Two battery packs, each 80 x 60.5 x 75 mm and 0.61 kg, stand side by side in a drone's nose with centres 89 mm apart. This piece holds them, carries the power board beneath, and must lift out upward with it. Heights count from the packs' seat. It hangs in a deck opening of 173 x 66 mm whose top is at +49 mm, with M2.5 threads on an 89 x 72.4 mm pattern. The board, 160 x 64 mm, has its upper face at -7 mm and M2.5 screws on a 100 x 54 mm pattern. For each pack, two 5.6 mm contacts rise 18.9 mm left and right of its centre and 9.25 mm toward the back, and two 2 mm pins rise 16 and 21 mm left and 23 mm toward the belly. Midway between the packs, a 4 mm air tube with a 5.5 mm shoulder stands at +75 mm. A turning clamp on an M2.5 screw sits at the same height, 20 mm toward the belly. The load is 4 g; 300 are made a year.

At 4 g the packs pull with 1.22 x 9.81 x 4 = 48 N, or 12 N on each of four hanging points. That is little, so thin printed nylon will do, and printing joins the basket, posts and lugs in one piece.

The basket is 170 x 61.5 mm inside, which gives each pack 0.5 mm of play at its outer sides. Walls of 1.1 mm keep it small enough to pass the deck opening. Windows 39 mm high lighten them.

Four lugs, 3 mm thick, rest on the deck. Their holes are 3.1 mm for M2.5, since a printed pattern is rarely exact over 89 mm. Two posts of 7.8 mm stand in the 9 mm gap between the packs. One guides the air tube, the other takes the clamp's insert. Under the 1.2 mm floor, four short posts hold the board at its height, and clearance holes let the contacts through.

CAD program (build123d, mm):

```python
"""Battery tray. A basket for the packs, with the power board under its floor. It hangs on four lugs and lifts out through the nose.
The packs' seat is at z = 560; x runs to the right and y toward the back."""

from build123d import *

NOSE_Z = 602
WIDE_HOLE = 3.1  # M2.5 to ISO 273 coarse, where two sintered pieces meet on a long pattern
PACK = (80, 60.5, 75)
PACK_X = 44.5
PACK_Z = 560
PACK_TOP = PACK_Z + PACK[2]
CELL_PITCH = 18.5
SEPARATOR_T = 0.4
GROUP_PITCH = CELL_PITCH + SEPARATOR_T
CONTACTS = [(-GROUP_PITCH, CELL_PITCH / 2), (GROUP_PITCH, CELL_PITCH / 2)]
SIGNALS = [(-21, -23), (-16, -23)]
BAY_FLOOR = 1.2
COAMING_Z = NOSE_Z + 7
TRAY_HOLES = (2 * PACK_X, 72.4)
TRAY_LUG_T = 3
CLAMP_Y = -20
POWER_Z = PACK_Z - 7
POWER_HOLES = (100, 54)
PITOT_D = 4
BASE = (Align.CENTER, Align.CENTER, Align.MIN)
HANGING = (Align.CENTER, Align.CENTER, Align.MAX)
SIDES = (-1, 1)


def corners(size):
    return [(i * size[0] / 2, j * size[1] / 2) for i in SIDES for j in SIDES]


def grown(size, by):
    return size[0] + 2 * by, size[1] + 2 * by


CONTACT_PLACES, SIGNAL_PLACES = ([(side * PACK_X + x, y) for side in SIDES for x, y in places] for places in (CONTACTS, SIGNALS))
WELL = (2 * PACK_X + PACK[0] + 1, PACK[1] + 1)

floor, top = PACK_Z - BAY_FLOOR, COAMING_Z + TRAY_LUG_T
post, window = 2 * PACK_X - PACK[0] - 1.2, top - PACK_Z - 13
with BuildPart() as tray:
    with BuildSketch(Plane.XY.offset(floor)):
        RectangleRounded(*grown(WELL, 1.1), 4.6)
    extrude(amount=top - floor)
    with BuildSketch(Plane.XY.offset(COAMING_Z)):
        with Locations([(side * PACK_X, 0) for side in SIDES]):
            RectangleRounded(14, TRAY_HOLES[1] + 7.2, 3.6)
        with Locations(corners(TRAY_HOLES)):
            Circle(WIDE_HOLE / 2, mode=Mode.SUBTRACT)
    extrude(amount=TRAY_LUG_T)
    with BuildSketch(Plane.XY.offset(PACK_Z)):
        RectangleRounded(*WELL, 3.5)
    extrude(amount=top - PACK_Z, mode=Mode.SUBTRACT)
    chamfer(tray.faces().sort_by(Axis.Z)[-1].inner_wires().sort_by(SortBy.LENGTH)[-1].edges(), 0.5)
    with Locations((0, 0, PACK_Z)):
        Box(1.2, WELL[1] + 1, top - PACK_Z, align=BASE)
    for plane, places, width in ((Plane.XZ, [side * PACK_X + x for side in SIDES for x in (-20, 20)], 30), (Plane.YZ, [-13, 13], 20)):
        with BuildSketch(plane):
            with Locations([(x, PACK_Z + 5 + window / 2) for x in places]):
                RectangleRounded(width, window, 6)
        extrude(amount=WELL[0], both=True, mode=Mode.SUBTRACT)
    for y, bore in ((0, PACK_TOP), (CLAMP_Y, PACK_TOP - 10)):  # posts of the pitot tube and the clamp
        with Locations((0, y, floor)):
            Cylinder(post / 2, PACK_TOP - floor, align=BASE)
            Cylinder(PITOT_D / 2 + 0.1, bore - floor, align=BASE, mode=Mode.SUBTRACT)
    with Locations((0, CLAMP_Y, PACK_TOP)):
        Cylinder(1.75, 5.5, align=HANGING, mode=Mode.SUBTRACT)
    with Locations([(x, y, floor) for x, y in corners(POWER_HOLES)]):
        Cylinder(3.6, floor - POWER_Z, align=HANGING)
        Cylinder(1.75, floor - POWER_Z, align=HANGING, mode=Mode.SUBTRACT)
    for places, d in ((CONTACT_PLACES, 6.4), (SIGNAL_PLACES, 3)):
        with Locations([(x, y, floor) for x, y in places]):
            Cylinder(d / 2, BAY_FLOOR, align=BASE, mode=Mode.SUBTRACT)

result = tray.part
```
